- Steers a vehicle's drive wheel by walking round a fixed toothed ring.
- Ring: 106 teeth, module 1.5, 20 degrees, 102.75 mm between axes. Heights start at the face of the reducer's bearing nut; the ring's teeth run from 5 to 22.5.
- Reducer shaft: 18 mm g6, with a 6 x 6 x 20 mm key and a groove for a 1.2 mm circlip that starts at 20.5. The nut is 25 mm across.
- The reducer's bearings must not be hit or pressed through at assembly.
- Torque 28 Nm rated, 56 Nm peak, reversing, at up to 60 rpm.
- Open to floor dust, greased.
- 600 a year.

The distance of 102.75 mm leaves 31 teeth for the pinion. They are 17.5 mm wide, as the ring's.

Since nothing may be pressed through the reducer's bearings, the pinion slides onto the shaft with an H7 bore. It stands between the nut and a circlip, 20.5 mm apart. A 32 mm hub fills the 5 mm below the teeth. Above, a recess of 28 mm diameter and 2 mm depth sinks the circlip, so the teeth keep their full width.

The key carries the torque. At 28 Nm its force is 28 / 0.009 = 3.1 kN on 14 x 2.5 mm, or 89 MPa, and 178 at peak.

At peak the tooth force is 56 / 0.02325 = 2.4 kN. Few teeth take all the reversals, so the pinion is turned and hobbed from 16MnCr5, then case hardened and ground. The keyway is broached right through.

The part in CadQuery (millimetres):

```python
"""Steering pinion. Slides onto the reducer's shaft, so that no assembly force reaches the reducer's bearings, and stands between its nut and a circlip.
The key bears 89 MPa at the rated 28 Nm and 178 at peak, against a yield of 430.
Its z runs upward from 7 mm below the nut's face."""

import math
import cadquery as cq

EDGE = 0.5  # chamfer on edges and lead-ins
PRESSURE_ANGLE = 20
M3 = 1.5
PINION_Z = 31
BACKLASH3 = 0.1
TEETH_LOW = 12
TEETH_HIGH = 29.5
PINION_LOW, PINION_HUB_D, PINION_RECESS_D, PINION_FLOOR = 7, 32, 28, 27.5
REDUCER_SHAFT = 18
REDUCER_KEY = 6


def polar(r, angle):
    return r * math.cos(math.radians(angle)), r * math.sin(math.radians(angle))


def corners(rows):
    """(diameter, z[, chamfer]) rows as (radius, z) points, with the chamfers cut."""
    points, out = [cq.Vector(d / 2, z) for d, z, *_ in rows], []
    for k, (p, row) in enumerate(zip(points, rows)):
        out += [p + (q - p).normalized() * row[2] for q in (points[k - 1], points[(k + 1) % len(rows)])] if len(row) > 2 else [p]
    return [(p.x, p.y) for p in out]


def tooth_half(m, z, shift, backlash, r):
    """Half the angle that an involute tooth fills at radius r, in degrees."""
    alpha = math.radians(PRESSURE_ANGLE)
    at = math.acos(min(m * z / 2 * math.cos(alpha) / r, 1))
    return math.degrees((math.pi / 2 + 2 * shift * math.tan(alpha) - backlash / m) / z + math.tan(alpha) - alpha - math.tan(at) + at)


def tip_d(m, z, shift=0):
    return m * (z + 2 + 2 * shift)


def tooth_gaps(m, z, shift, backlash, at, height):
    """The gaps of a hobbed spur gear from height at upward; a tooth stands on +x."""
    root, tip = m * (z / 2 - 1.25 + shift), tip_d(m, z, shift) / 2 + 0.05
    start = max(root + 0.3 * m, m * z / 2 * math.cos(math.radians(PRESSURE_ANGLE)))
    left, right = ([polar(r, side * (180 / z - tooth_half(m, z, shift, backlash, r))) for r in (start, 0.6 * start + 0.4 * tip, tip)] for side in (1, -1))
    gap = (
        cq.Workplane("XY", origin=(0, 0, at))
        .moveTo(*right[0])
        .threePointArc((root, 0), left[0])
        .threePointArc(left[1], left[2])
        .lineTo(tip + m, 0)
        .lineTo(*right[2])
        .threePointArc(right[1], right[0])
        .close()
        .extrude(height)
        .val()
    )
    return cq.Workplane("XY").polarArray(0, 180 / z, 360, z).eachpoint(lambda loc: gap.moved(loc))


PINION_BORE = REDUCER_SHAFT
PINION = [(PINION_BORE, PINION_LOW, EDGE), (PINION_HUB_D, PINION_LOW, EDGE), (PINION_HUB_D, TEETH_LOW), (tip_d(M3, PINION_Z), TEETH_LOW, 0.8),
          (tip_d(M3, PINION_Z), TEETH_HIGH, 0.8), (PINION_RECESS_D, TEETH_HIGH, EDGE), (PINION_RECESS_D, PINION_FLOOR), (PINION_BORE, PINION_FLOOR)]
PINION_KEYWAY = REDUCER_SHAFT / 2 + 2.8  # DIN 6885

pinion = (
    cq.Workplane("XZ")
    .polyline(corners(PINION))
    .close()
    .revolve(360, (0, 0, 0), (0, 1, 0))
    .cut(cq.Workplane("XY").box(PINION_KEYWAY, REDUCER_KEY, TEETH_HIGH, centered=(False, True, False)))
    .cut(tooth_gaps(M3, PINION_Z, 0, BACKLASH3, TEETH_LOW - 1, TEETH_HIGH - TEETH_LOW + 2))
)

result = pinion
```
